At the foot of a bicycle fork's left blade, this part holds the front axle and the brake caliper.

- Datum: the axle's centre on the wheel's middle plane; "up" runs along the fork.
- Hub: its 19 mm end cap touches at 50 mm from the middle plane. The wheel enters from below and should stop at the right height by itself.
- Axle: 12 mm, slides through; its head bears at 66 mm.
- Blade: a hollow 6061 section, 26.8 x 15.2 mm with a 2 mm wall. It ends 122 mm up and 58 mm out, and leans in by 7.5 degrees. The joint is permanent.
- Caliper: two M5 screws, 30 and 100 mm up, on a flat 11 mm behind the axle.
- Load: 206 Nm of braking torque through the caliper, and 300 N rearward on the axle.
- Wet, salted roads; 20,000 a year.

The part joins an eye, a flat and a tube end, and its grain should follow all three, so it is forged in 6061 and welded to the blade. The welded fork is then solution treated and aged to T6, as the weld softens the metal as far as the upper caliper hole, to a yield of about 110 MPa. A 22 mm spigot enters the blade, locates it and backs the weld.

The eye is 32 mm across and 16 mm thick, which fills the space from hub to axle head. Its 12.2 mm hole is drilled after the heat treatment, in line with the other side. A ledge 3 mm high runs over the top of the hub's cap with 0.2 mm of play; the wheel stops against it and the axle slides in. Forging and welding don't hold so small a play, so the ledge is finish-milled in the same setting as the hole.

The caliper's flat is milled, with M5 holes 8.5 mm deep. Toward the weld it runs out in a 12 mm radius, as a square step down from the blade's depth would be a notch. At the upper hole the torque and 300 N x 0.1 m from the axle make 236 Nm. A leg that only carries on the brief's blade is 24 mm deep there, with a section modulus of about 860 mm³, which makes some 275 MPa. That is the yield of 6061-T6, so it would have no margin. The end of the brief's blade at the weld is weaker still: 206 Nm + 300 N x 0.122 m make 243 Nm, which on about 670 mm³ is some 360 MPa, so it would yield. So would the blade higher up: 210 mm above the axle, 269 Nm on about 870 mm³ make some 310 MPa.

So the leg reaches 20 mm ahead of the axle from the weld to below the upper hole, where it is 31 mm deep, and its end and spigot are drawn for a blade 40 mm deep with a 3 mm wall. That gives about 1,700 mm³ at the weld and 1,500 mm³ at the hole, or some 143 and 157 MPa.

The blade's designer is asked for that depth over the blade's whole length and for that wall, which keep the blade above near 150 MPa too, and the crown's designer for a spigot that fits the wall. This part doesn't fit the brief's 26.8 mm blade.

CAD program (CadQuery, mm):

```python
"""Fork end left. From the axle's centre on the wheel's middle plane, X runs down the fork, Y to the rear and Z out to the left."""

from math import atan2, degrees, dist, hypot
import cadquery as cq

FORK_OFFSET = 46
FORK_LENGTH = 377
FORK_REACH = hypot(FORK_OFFSET, FORK_LENGTH)
WALL = 3  # the blade's
BOND = 0.1
FRONT_SPACING = 100
DROPOUT_T = 16
EYE_R = 15
FRONT_LEG = (FRONT_SPACING + DROPOUT_T) / 2
SPIGOT, SPIGOT_PLAY = 22, 0.25  # the forged ends reach so far into the tubes, and back their welds
BLADE_TOP, BLADE_FOOT = (46, 30), (258, FRONT_LEG)  # down the fork, and out from the middle
BLADE_LENGTH, BLADE_SPLAY = dist(BLADE_TOP, BLADE_FOOT), degrees(atan2(BLADE_FOOT[1] - BLADE_TOP[1], BLADE_FOOT[0] - BLADE_TOP[0]))
FORK_BLADE = [(-8, -20.4, 20.4, 10.3, 0.5), (54, -20, 20, 9.3, 0.5), (125, -20, 20, 8.5, 0.6), (BLADE_LENGTH + 8, -20, 20, 7.5, 0.8)]
FORK_END = [(BLADE_FOOT[0] - 3, -20, 20.6, 7.6, 0.8), (295, -20, 13, 7.5, 0.9), (340, -13, 13, 7.5, 0.9), (FORK_REACH, -14.3, 14.3, 7.5, 0.9)]  # full depth ahead of the axle to below the upper hole
BLADE_AXIS = cq.Location((BLADE_TOP[0] - FORK_REACH, 0, BLADE_TOP[1]), (0, 1, 0), -BLADE_SPLAY)  # of the left blade, from the front axle
CAP_R, CRADLE_H = 9.5, 3  # the hubs' caps come to rest on a ledge in the dropouts
FORK_MOUNT_HOLES = (-30, -100)
MOUNT_FACE = 11
FORK_MOUNT_CUT = (-106, -24)
RUNOUT_R = 12  # the flat's ends rise in this radius, and leave no notch by the weld
AXLE_D = 12


def even(rows, count):
    """Rows at even steps, on curves that pass through the given ones and never overshoot them."""
    steps = [hypot(b[0] - a[0], 2 * max(abs(v - u) for u, v in zip(a[1:], b[1:]))) for a, b in zip(rows, rows[1:])]
    rates = [[(v - u) / h for u, v in zip(a, b)] for a, b, h in zip(rows, rows[1:], steps)]
    slopes = [rates[0], *([2 * p * q / (p + q) if p * q > 0 else 0 for p, q in zip(a, b)] for a, b in zip(rates, rates[1:])), rates[-1]]
    out = []
    for i in range(count):
        s, k = i * sum(steps) / (count - 1), 0
        while k < len(steps) - 1 and s > steps[k]:
            s, k = s - steps[k], k + 1
        t, h = s / steps[k], steps[k]
        out.append([(1 + 2 * t) * (1 - t) ** 2 * a + t * (1 - t) ** 2 * h * p + t * t * (3 - 2 * t) * b + t * t * (t - 1) * h * q
                    for a, b, p, q in zip(rows[k], rows[k + 1], slopes[k], slopes[k + 1])])
    return out


def bow(x, y0, y1, base, h, full):
    """One side of a section across X, with draft at its feet."""
    y, w = (y0 + y1) / 2, (y1 - y0) / 2
    poles = [(w, 0), (w - 0.04 * abs(h), (0.8 + 0.2 * full) * h), ((0.4 + 0.55 * full) * w, (1.2 - 0.1 * full) * h)]
    return cq.Edge.makeBezier([cq.Vector(x, y + a, base + b) for a, b in poles + [(-a, b) for a, b in poles[::-1]]])


def arch(x, y0, y1, base, top, full):
    edge = bow(x, y0, y1, base, top - base, full)
    return cq.Wire.assembleEdges([edge, cq.Edge.makeLine(edge.endPoint(), edge.startPoint())])


def half_tube(rows, count, wall=0):
    """The half of a lofted tube above its parting or, with a wall, of the room inside it."""
    rows = even(rows, count)
    pairs = [(rows[max(k - 1, 0)], rows[min(k + 1, count - 1)]) for k in range(count)]
    insets = [[wall * hypot(1, (b[i] - a[i]) / (b[0] - a[0])) for i in (1, 2, 3)] for a, b in pairs]
    loft = cq.Solid.makeLoft([arch(x, y0 + p, y1 - q, -0.5, h - r, full) for (x, y0, y1, h, full), (p, q, r) in zip(rows, insets)])
    return cq.Workplane(obj=loft).intersect(cq.Workplane("XY").rect(1000, 1000).extrude(100))


def whole_tube(rows, count, wall=0):
    return half_tube(rows, count, wall).mirror("XY", union=True)


def cap_cradle(z, start):
    """The ledge on a dropout's inner face on which the hub's cap comes to rest."""
    r = CAP_R + 0.2
    lip = (
        cq.Sketch()
        .polygon([(r, z + 1), (r, z), (r + 0.5, z - CRADLE_H), (r + 3.8, z - CRADLE_H), (r + 4.3, z), (r + 4.3, z + 1), (r, z + 1)])
        .vertices("<Y")
        .fillet(1)
    )
    return cq.Workplane("XZ").placeSketch(lip).revolve(150, (0, 0, 0), (0, 1, 0)).rotate((0, 0, 0), (0, 0, 1), start)


def blade_spigot(x0, x1):
    length = cq.Workplane("YZ", origin=(x0, 0, 0)).rect(100, 100).extrude(x1 - x0)
    spigot = whole_tube(FORK_BLADE, 10, WALL + SPIGOT_PLAY).intersect(length)
    return cq.Workplane(obj=spigot.val().moved(BLADE_AXIS))


def trim(body, x, tilt):
    """Keep what lies beyond x along the blade, with a shallow point across the end."""
    for side in (1, -1):
        plane = cq.Plane(BLADE_AXIS * cq.Location((x, 0, 0), (0, 1, 0), 90 + tilt * side))
        body = body.intersect(cq.Workplane(plane).rect(400, 400).extrude(400))
    return body


def fork_end_blank():
    """The left one, about the front axle."""
    blank = trim(whole_tube(FORK_END, 8).translate((-FORK_REACH, 0, FRONT_LEG)), BLADE_LENGTH + BOND, 1.5)
    blank = blank.union(blade_spigot(BLADE_LENGTH - SPIGOT - 1, BLADE_LENGTH + 3))
    blank = trim(blank, BLADE_LENGTH - SPIGOT, 3)
    eye = (
        cq.Workplane("XZ", origin=(0, 0, FRONT_LEG))
        .polyline([(0, -DROPOUT_T / 2), (EYE_R - 0.4, -DROPOUT_T / 2), (EYE_R + 1, 0), (EYE_R - 0.4, DROPOUT_T / 2), (0, DROPOUT_T / 2)])
        .close()
        .revolve(360, (0, 0, 0), (0, 1, 0))
        .edges("%CIRCLE").edges("<Z").fillet(1)
        .edges("%CIRCLE").edges(">Z").fillet(1.5)
    )
    return blank.union(eye).union(cap_cradle(FRONT_SPACING / 2, 105))


axle_hole = cq.Workplane("XY").circle(AXLE_D / 2 + 0.1).extrude(100)
mount = cq.Workplane("XZ", origin=(0, MOUNT_FACE, FRONT_LEG))
mount_cut = (
    cq.Workplane("XY", origin=(sum(FORK_MOUNT_CUT) / 2, MOUNT_FACE + RUNOUT_R, 0))
    .slot2D(FORK_MOUNT_CUT[1] - FORK_MOUNT_CUT[0] + 2 * RUNOUT_R, 2 * RUNOUT_R)
    .extrude(100)
)
mount_holes = mount.pushPoints([(x, 0) for x in FORK_MOUNT_HOLES]).circle(5 / 2).extrude(8.5)

result = fork_end_blank().cut(axle_hole).cut(mount_cut).cut(mount_holes)
```
